Ten rods a year are needed to carry the push of a wire-driven slider down to a valve. From the rod's lower end, which presses on a 9 mm steel button, two bronze bushes of about 10.97 mm bore guide it at 9.5 to 22.5 mm and at 85.5 to 98.5 mm. The slider's socket pushes it at 133.5 mm; the socket has an 8 mm hole, 18 mm deep, and may stand slightly off the axis. A cross pin, 4.9 mm square, passes through at 69.5 mm and lets a hand nut push instead. The slider gives up to 450 N, the nut 860 N. By hand the rod moves 5.5 mm down while the socket stays.

The rod is turned from brass bar and its shaft ground to 10.92 mm, for about 0.05 mm of play in the bushes.

The slider only ever pushes, so the top is not fastened. A shoulder at 133.5 mm takes the force, and a 7.6 mm pin above it floats in the socket with 0.2 mm a side. An off-centre slider then doesn't bind the rod. The pin is 16 mm long and still has 10.5 mm in the socket when the hand nut has moved the rod fully down.

The cross hole is broached 5 mm square, so the cross pin bears on a flat. At 860 N that face has about 19 MPa. Beside the hole 41 mm² of rod is left, and the slider's 450 N loads it with 11 MPa. The lower end has a 0.8 mm chamfer.

The part in FreeCAD (millimetres):

```python
"""Push rod."""

import FreeCAD as App
import Part
from FreeCAD import Vector

LEAD_IN = 0.5  # chamfer of spigots, shaft ends and bores
CELL_H = 15
CELL_Z = 151.5
BUTTON_H = 6.5
HAND_NUT_Z = 237
HAND_POCKET = 8.5
HAND_FREE = 0.5
CROSS_PIN_W = 5
CROSS_PIN_Z = HAND_NUT_Z + HAND_POCKET - HAND_FREE - CROSS_PIN_W / 2
SLIDER_Z = 338
SOCKET_L = 31.5
SOCKET_Z = SLIDER_Z - SOCKET_L
ROD_D = 11
ROD_PLAY = 0.08  # the bushes close by 0.03 when they are pressed in
ROD_Z = CELL_Z + CELL_H + BUTTON_H
ROD_L = SOCKET_Z - ROD_Z
ROD_PIN_D = 7.6
ROD_PIN_L = 16


def turned(*corners):
    """The half section of a round piece, through corners (diameter, z) or (diameter, z, chamfer)."""
    spots = [Vector(corner[0] / 2, 0, corner[1]) for corner in corners]
    points = []
    for k, (corner, spot) in enumerate(zip(corners, spots)):
        if len(corner) == 2:
            points.append(spot)
        else:
            points += [spot + (spots[n % len(spots)] - spot).normalize() * corner[2] for n in (k - 1, k + 1)]
    return Part.Face(Part.makePolygon(points + [points[0]]))


shaft = ROD_D - ROD_PLAY
half = turned((0, 0), (shaft, 0, 0.8), (shaft, ROD_L), (ROD_PIN_D, ROD_L), (ROD_PIN_D, ROD_L + ROD_PIN_L, LEAD_IN), (0, ROD_L + ROD_PIN_L))
rod = half.revolve(Vector(0, 0, 0), Vector(0, 0, 1), 360)
slot = Part.makeBox(ROD_D, CROSS_PIN_W, CROSS_PIN_W, Vector(-ROD_D / 2, -CROSS_PIN_W / 2, CROSS_PIN_Z - ROD_Z - CROSS_PIN_W / 2))
rod = rod.cut(slot)

result = rod
Part.show(result)
```
